Wires pass through the middle of a fast hollow motor shaft in a robot's arm. A tube has to shield them from it. The tube belongs to the forearm, which turns slowly. Datum: the step in the forearm's bore, in mm.

1. Forwards of the step: a bore of Ø22, 48.5 deep. Directly behind it: a recess of Ø34, 2.5 deep.
2. Spinning parts with a bore of Ø21 surround the tube from 4.5 to 121.5 behind the step, at up to 5,100 rpm. They must never touch it.
3. A bush made for a 17 mm bore goes into each mouth.
4. The wires form a loose bundle of 10 and twist by 185° either way.
5. The tube is held at the forearm only. 1,000 a year.

The tube is held at one end and reaches 124.5 mm back through a spinning bore, so everything depends on how straight it stands. The outside is Ø20 and the bore Ø17, which leaves a wall of 1.5 mm and a gap of 0.5 mm to the rotor.

I bond it into the forearm over 48.5 mm. With 0.03 mm of play in that seat the far end can stray by about 0.03 / 48.5 × 124.5 + 0.015 = 0.09 mm. A short seat would multiply that error. A collar of Ø24 stops against the step and sets the depth.

Aluminium 6061 is light and stiff enough: the free end sags by less than a thousandth of a millimetre. The outside is turned from solid bar against the tailstock, and the bore is drilled afterwards, because so thin a wall would give way under the tool. Both mouths are bevelled inside.

CAD program (CadQuery, mm):

```python
"""A4 cable tube, along z, with +z forwards. The step in the forearm's bore lies at z = 21.5."""

import cadquery as cq

A4_SEAT = 322
A4_REAR = -65
HUB_END = 392
A4_TUBE_D = 22
A4_TUBE_BORE = 17
BOND = 0.03

TUBE_END, TUBE_SEAT_R = HUB_END - A4_SEAT, (A4_TUBE_D - BOND) / 2
A4_TUBE = [(9.2, A4_REAR - 38), (10, A4_REAR - 38), (10, 19.5), (12, 19.5), (12, 21.5), (TUBE_SEAT_R, 21.5), (TUBE_SEAT_R, TUBE_END - 1), (TUBE_SEAT_R - 0.5, TUBE_END),
           (A4_TUBE_BORE / 2 + 0.5, TUBE_END), (A4_TUBE_BORE / 2, TUBE_END - 1), (A4_TUBE_BORE / 2, A4_REAR - 36)]

tube = cq.Workplane("XZ").polyline(A4_TUBE).close().revolve(360, (0, 0, 0), (0, 1, 0))

result = tube
```
